A hard plastic wrist ring needs a soft inside face. The ring is open at one side so that the wrist can go in edgewise: it covers 274° at a bore radius of 34 mm, leaving a 46 mm mouth. Taking the ring's bonded joint as datum, its rims lie 15.5 mm toward the elbow and 17.7 mm toward the hand.

Up to 33 N presses the wrist against the bore in use, in any direction, and skin slides past both ends of the padding every time the brace goes on. It gets damp and is wiped clean. Keep as much of the mouth open as you can. Quantity is 3,000 a year, one to a brace.

A plain strip does this: 3 mm closed-cell foam, which doesn't soak up sweat and can be wiped, die-cut flat at about 156 × 28 mm, skived at both ends, warmed to the ring's curve and glued in. Its outer radius is 34.1 mm against the 34 mm bore, so it sits with a slight squeeze.

The strip curves through 263° and ends in 3 mm straight tails, which bring it almost to the ring's ends, so the wrist does not meet a bare stretch of plastic on its way in. Left square, each tail would end in a step 3 mm high, which the skin catches and in time peels off, and the two would narrow the mouth to about 43 mm. So the tails are skived on the skin's side, from the full 3 mm where the curve ends to 0.5 mm at the tip, which leaves the mouth its 46 mm.

At 28 mm wide and centred on the joint, it stops 1.5 mm short of the elbow-side rim and 3.7 mm short of the other. The corners are rounded at 2 mm.

The model, in CadQuery:

```python
"""Wrist liner. y = 0 is the ring's bonded joint. One end of the strip is at x = 0, with its glued face on z = 0; the ring's axis runs along y through x = 3, z = 34.1."""

import cadquery as cq

RING_BORE = 34
RING_HALF = 137
WRIST_LINER_T, WRIST_LINER_W = 3, 28
WRIST_LINER_TIP = 0.5  # both tails are skived to this, so that skin doesn't catch on them

WRIST_LINER_ARC = 2 * RING_HALF - 11  # out to both ends
WRIST_LINER_END = 3
t = WRIST_LINER_T
width = WRIST_LINER_W
last = WRIST_LINER_END
corner = 2

radius = RING_BORE - WRIST_LINER_T + 0.1
hinge = t + radius

# what is pared off a tail, on the skin's side; the tail's tip is at x = 0
skive = (
    cq.Workplane("XZ")
    .polyline([(0, WRIST_LINER_TIP), (last, t), (last, 2 * t), (-1, 2 * t), (-1, WRIST_LINER_TIP)])
    .close()
    .extrude(width, both=True)
)

tail = (
    cq.Workplane("XY")
    .box(last, width, t, centered=(False, True, False))
    .edges("|Z and <X")
    .fillet(corner)
    .cut(skive)
)
far_tail = tail.mirror("YZ", (last, 0, 0)).rotate((last, 0, hinge), (last, 1, hinge), -WRIST_LINER_ARC)

piece = (
    cq.Workplane("YZ", origin=(last, 0, 0))
    .center(0, t / 2)
    .rect(width, t)
    .revolve(WRIST_LINER_ARC, (0, hinge - t / 2), (-1, hinge - t / 2))
    .union(tail)
    .union(far_tail)
)

result = piece
```
